In each air-shower cabinet a deck separates the fan below from the pressurised space above. Measure from the cabinet's middle, its passage face, and the deck's underside.

- The cabinet is 997.6 mm long inside and 223.8 deep. At the front, panel seats lie 18 deep and 820 apart. They belong to two posts of 1.2 mm sheet, open to the back, whose faces run from 438 either side of the middle out to the end walls and lap these to 22 deep. In the middle of the back wall two seam flanges, 2.4 thick together, reach forward to 200 deep.
- The fan blows up through a 133 x 95 mm mouth, centred 158.5 to the right and 137.5 deep. Its gasket, 20 wide, presses at 5 kPa.
- A 25 mm cable tube passes 380 to the left, 190 deep.
- The nozzle panel's lower edge is 26 up and seals against the deck's front. One screw enters a 12 mm pillar with a 6.8 mm spigot, in the middle, 37 up. 375 Pa pulls on it with 44 N.
- A magnet on the grille, 11 up, must hold to the deck's front.

Up to 750 Pa stands above the deck. Make 800 a year.

The front edge decides this part, since it has to hold the bottom of a panel that air pressure pushes into the passage. A plain upright lip, 45 mm high and 1 mm thick, would bow: its stiffness outward is only 45 x 1³ / 12 = 4 mm⁴. So its top is folded back 25 mm, and that strip alone brings 1 x 25³ / 12 = 1,302 mm⁴.

The lip stands 18 mm deep, level with the panel seats, and fills the 820 mm between them with 0.2 to spare at each end. That gives the panel's seal one continuous face. A 7 mm hole in it takes the screw pillar's spigot.

The deck is 1 mm DC01, laser cut, folded, and powder coated after welding. Mild steel also gives the grille's magnet something to hold to.

The air opening is exactly the fan's mouth, 133 x 95 mm, so all the sheet round it is left for the gasket. The tube's hole is 25.2 mm, a close fit for sealing.

CAD program (build123d, mm):

```python
"""Fan deck. Its lip is folded back, to hold the nozzle panel's lower edge against the plenum's pressure."""

from build123d import *

FRONT = (90, 0, 0)
ON = (Align.CENTER, Align.CENTER, Align.MIN)
DEPTH = 2000
WALL = 225  # thickness of a side cabinet
MODULE = DEPTH / 2  # length of a side cabinet
THIN = 1  # lining, decks, ribs and roof
SHEET = 1.2  # skins, base, tread and filter seats
STOUT = 1.5  # door frames, fan cheeks and bearers
LONG_RADIUS = 3  # inside the bends that the long brake makes
RELIEF = 1.5  # slit beside a bend that ends inside the blank
CLOSE_FIT = 0.2
PILLAR_HOLE = 7
POST_W = 62
OPENING = MODULE - 2 * POST_W
REBATE, REBATE_W = 18, 28  # seat of the lining panels
SEAM_FLANGE, POST_LAP = 25, 22
SHELF_LIP, SHELF_BACK, SHELF_RETURN = 45, 20, 25  # flanges of floor, decks and cap
LIP_L = OPENING - 2 * (REBATE_W + CLOSE_FIT)
FAN_DECK_Z = 555
CONDUIT_D = 25
CONDUIT_AT = (-380, 190)
LOW_SEAM_Z, HIGH_SEAM_Z = 580, 1650
DECK_SCREW_OFF = 12  # from the seams, in the middle of a nozzle panel
DECK_SCREW_Z = (LOW_SEAM_Z + DECK_SCREW_OFF, HIGH_SEAM_Z - DECK_SCREW_OFF)
FAN_Y = 88.5
SCROLL_W = 95
SCROLL_TOP, SCROLL_STEP = 165, 20  # the spiral opens by one step in each quarter
SCROLL_LEFT, SCROLL_LOW, SCROLL_RIGHT = (SCROLL_TOP + n * SCROLL_STEP for n in (1, 2, 3))
TONGUE_X = 92
OUTLET_L, OUTLET_X = SCROLL_RIGHT - TONGUE_X, (SCROLL_RIGHT + TONGUE_X) / 2


def folded(points, t):
    """A folded sheet seen end on. The points run along one face with the metal on their left; a third number is an inside radius other than t."""
    face = [Vector(point[0], point[1]) for point in points]
    ways = [(b - a).normalized() for a, b in zip(face, face[1:])]
    lefts = [Vector(-way.Y, way.X) for way in ways]
    mitres = [lefts[0], *((a + b) / (1 + a.dot(b)) for a, b in zip(lefts, lefts[1:])), lefts[-1]]
    other = [point + mitre * t for point, mitre in zip(face, mitres)]
    radii = [point[2] if len(point) > 2 else t for point in points[1:-1]]
    turns_left = [a.cross(b).Z > 0 for a, b in zip(ways, ways[1:])]
    with BuildSketch(mode=Mode.PRIVATE) as sketch:
        with BuildLine():
            FilletPolyline(*face, radius=[r + t if left else r for r, left in zip(radii, turns_left)])
            FilletPolyline(*other, radius=[r if left else r + t for r, left in zip(radii, turns_left)])
            Line(face[0], other[0])
            Line(face[-1], other[-1])
        make_face()
    return sketch.sketch


def angle(foot, leg, t):
    """An L with its heel at the origin."""
    return folded([(0, leg), (0, 0), (foot, 0)], t)


def slab(length, width, low, high, mode=Mode.ADD):
    with Locations((0, 0, low)):
        Box(length, width, high - low, align=ON, mode=mode)


def pierce(places, diameter, reach=5):
    """Holes through what lies within reach of each place, along its z."""
    with Locations(*places):
        Cylinder(diameter / 2, 2 * reach, mode=Mode.SUBTRACT)


def inside_post():
    """Corners along the inside of the right post, from its rebate to the end wall."""
    end, post, lap = MODULE / 2 - SHEET, OPENING / 2 + SHEET, POST_LAP + CLOSE_FIT
    return [(post, REBATE + SHEET), (post, SHEET), (end - SHEET, SHEET), (end - SHEET, lap), (end, lap)]


def shelf():
    """A plate that fills the cabinet's plan, with a lip flush with the rebate and two flanges on the side sheets."""
    end, back = MODULE / 2 - SHEET, WALL - SHEET
    lip, bend = LIP_L / 2, LONG_RADIUS
    with BuildPart(mode=Mode.PRIVATE) as plate:
        with BuildSketch() as plan:
            Polygon((0, REBATE + bend), (lip, REBATE + bend), (lip, REBATE + SHEET), *inside_post(), (end, back - bend), (0, back - bend), align=None)
            fillet(plan.vertices().group_by(Axis.Y)[0], LONG_RADIUS)
            with Locations((lip + RELIEF / 2, REBATE)):
                Rectangle(RELIEF, 2 * (bend + THIN), mode=Mode.SUBTRACT)
            with Locations((0, WALL)):  # slot for the seam flanges
                Rectangle(2 * (SHEET + CLOSE_FIT), 2 * (SEAM_FLANGE + CLOSE_FIT), mode=Mode.SUBTRACT)
        extrude(amount=THIN)
        extrude(Plane.YZ * Pos(REBATE, 0) * angle(2 * bend, SHELF_LIP, THIN), lip, dir=(1, 0, 0))
        extrude(Plane.YZ.offset(SHEET + bend) * folded([(back - 2 * bend, 0), (back, 0), (back, SHELF_BACK)], THIN), end - SHEET - 2 * bend, dir=(1, 0, 0))
        mirror(about=Plane.YZ)
    return plate.part


with BuildPart() as deck:
    add(shelf())
    slab(MODULE, WALL, SHELF_LIP - 2 * THIN, SHELF_LIP, Mode.SUBTRACT)
    extrude(Plane.YZ * folded([(REBATE + SHELF_RETURN, SHELF_LIP), (REBATE, SHELF_LIP), (REBATE, SHELF_LIP / 2)], THIN), LIP_L / 2, both=True)
    pierce([Location((0, REBATE, DECK_SCREW_Z[0] - FAN_DECK_Z), FRONT)], PILLAR_HOLE)
    with Locations((OUTLET_X, FAN_Y + STOUT + SCROLL_W / 2)):
        slab(OUTLET_L, SCROLL_W, 0, THIN, Mode.SUBTRACT)
    pierce([CONDUIT_AT], CONDUIT_D + CLOSE_FIT)

result = deck.part
```
